- Stays on the aquarium's glass and carries a filter that the owner lifts off for cleaning. In a water change it carries 8 N.
- Datum: the filter's centre plane, y toward the glass, z up from the filter's base.
- Filter's back: y 21.0 at z 171.5, leaning to y 19.1 at z 36.
- Rails on it: a pocket 28.4 mm wide, z 108 to 132, between the filter's back and lips at y 22.2. It is open below and closed on top; the outside of that top is at z 133.8. The slot between the lips, open right through the top, is 22.5 mm wide.
- Two suction cups: 30 mm across, shoulders at y 32, neck 5.5 mm across and 1.8 mm long, head 8 mm across. Replaceable by hand, but they must not work loose when the filter is lifted.
- The filter must not float off.
- 60,000 a year.

The weight needs a solid rest. Flanges 28.1 mm wide and 20 mm tall fill the rails' pocket, and its closed top sits on them at z 132. Bevels help them find the rails.

The rest is a shallow ABS tray, 22 mm wide and 122 mm tall, with 1.8 mm walls to suit the cups' necks. Its rim follows the filter's lean. It moulds in a straight pull.

Slits free a finger in each side wall, 20 mm long. Its barb stands 0.8 mm proud and laps the rail's top by 0.55 mm. With 3EI/L³ = 4.5 N/mm, each finger presses with about 2.5 N. That stops the filter floating off and gives way to a deliberate lift, though also to a hard knock.

The cups sit 64 mm apart in height, in keyholes with a 4.3 mm throat. The keyholes lie across the lift and open opposite ways, so neither lifting nor a push to one side frees both cups.

CAD program (CadQuery, mm):

```python
"""Bracket."""

import cadquery as cq

HALF_W = 21
RIM = 171.5
DRAFT = 0.6
CORNER = 0.5
PLAY = 0.15
CAN_DRAFT = 0.8
RAIL_X = 14.2
RAIL_Y = 22.2
RAIL_Z = (108, 132)
RAIL_TOP = 133.8
BRACKET_Y, BRACKET_HALF, BRACKET_WALL, BRACKET_FOOT = 32, 11, 1.8, 36
CUPS = ((-3, 52), (3, 116))
CUP_NECK = 5.5
CUP_HEAD = 8
KEYHOLE_L, THROAT, FINGER_L, SLIT, LEAD_IN = 7.4, 4.3, 20, 1.8, 1

BRACKET_DEPTH = BRACKET_Y - HALF_W + 2


def bracket_slits():
    """They free a spring finger in each side wall."""
    x, y = BRACKET_HALF - BRACKET_WALL, RAIL_TOP
    across = (
        cq.Workplane("XY", origin=(0, 0, BRACKET_DEPTH))
        .moveTo(x + (3 - SLIT) / 2, y - SLIT / 2)
        .rect(3 + SLIT, SLIT)
        .extrude(-BRACKET_DEPTH, taper=DRAFT)
    )
    along = (
        cq.Workplane("XY", origin=(0, 0, BRACKET_DEPTH))
        .moveTo(x - SLIT / 2, y + (FINGER_L - SLIT) / 2)
        .rect(SLIT, FINGER_L + SLIT)
        .extrude(-BRACKET_DEPTH, taper=DRAFT)
    )
    slit = across.union(along)
    return [slit, slit.mirror("YZ")]


def make_bracket():
    """A hat-shaped tray in x and y, with its back on z = 0.

    Here y is the height above the filter's base, the brief's z; z runs from the cups' shoulders, at the brief's y 32, toward the filter.
    """
    depth, top = BRACKET_Y - RAIL_Y + 0.1, RAIL_Z[1] + FINGER_L + 6
    tray = (0, (top + BRACKET_FOOT) / 2, BRACKET_DEPTH)
    width, length = 2 * BRACKET_HALF, top - BRACKET_FOOT
    bracket = (
        cq.Workplane("XY", origin=tray)
        .rect(width - 2 * 2.5, length - 2 * 2.5)
        .offset2D(2.5)
        .extrude(-BRACKET_DEPTH, taper=DRAFT)
    )

    # Flanges, bevelled at the top to find the rails
    flange = (
        cq.Workplane("XY", origin=(0, RAIL_Z[1] - 20, depth))
        .box(2 * (RAIL_X - PLAY), 20, BRACKET_DEPTH + 2 - depth, centered=(True, False, False))
        .faces(">Y")
        .edges("not >Z")
        .chamfer(LEAD_IN)
    )
    bracket = bracket.union(flange)

    # Barbs that click over the top of the rails, and let go when the filter is lifted
    x, z = BRACKET_HALF, RAIL_TOP
    barb = [(x - 0.5, z - 0.9), (x + 0.8, z + 0.8), (x + 0.8, z + 1.4), (x - 0.5, z + 6)]
    barbs = (
        cq.Workplane("XY", origin=(0, 0, BRACKET_DEPTH))
        .polyline(barb + [(-u, v) for u, v in barb[::-1]])
        .close()
        .extrude(-BRACKET_DEPTH, taper=DRAFT)
    )
    bracket = bracket.union(barbs)

    for slit in bracket_slits():
        bracket = bracket.cut(slit)

    inside = (
        cq.Workplane("XY", origin=tray)
        .rect(width - 2 * BRACKET_WALL - 2, length - 2 * BRACKET_WALL - 2)
        .offset2D(1)
        .extrude(BRACKET_WALL - BRACKET_DEPTH, taper=DRAFT)
        .faces("<Z")
        .edges()
        .fillet(CORNER)
    )
    bracket = bracket.cut(inside)

    # A ramp on the foot wall lets the canister's foot ride over it
    foot = BRACKET_FOOT + BRACKET_WALL
    ramp = (
        cq.Workplane("YZ")
        .polyline([(foot - LEAD_IN, BRACKET_DEPTH), (foot + 0.3, BRACKET_DEPTH - 1.5), (foot + 0.3, BRACKET_DEPTH)])
        .close()
        .extrude(BRACKET_HALF - BRACKET_WALL - 1, both=True)
    )
    bracket = bracket.cut(ramp)

    # Its rim lies against the canister
    canister = (
        cq.Workplane("XY", origin=(0, RIM, BRACKET_Y - HALF_W - 0.1))
        .transformed(rotate=(-CAN_DRAFT, 0, 0))
        .box(100, 400, 20, centered=(True, True, False))
    )
    bracket = bracket.cut(canister)

    # Keyholes, whose throats pinch the cups' necks; they lie across the lift, and open opposite ways
    keyhole = (
        cq.Workplane("XY")
        .circle(CUP_NECK / 2)
        .extrude(BRACKET_WALL)
        .union(cq.Workplane("XY").moveTo(KEYHOLE_L / 2, 0).rect(KEYHOLE_L, THROAT).extrude(BRACKET_WALL))
        .union(cq.Workplane("XY").moveTo(KEYHOLE_L, 0).circle(CUP_HEAD / 2 + 0.2).extrude(BRACKET_WALL))
    )
    for x, z in CUPS:
        bracket = bracket.cut(keyhole.rotate((0, 0, 0), (0, 0, 1), 180 * (x > 0)).translate((x, z, 0)))
    return bracket


result = make_bracket()
```
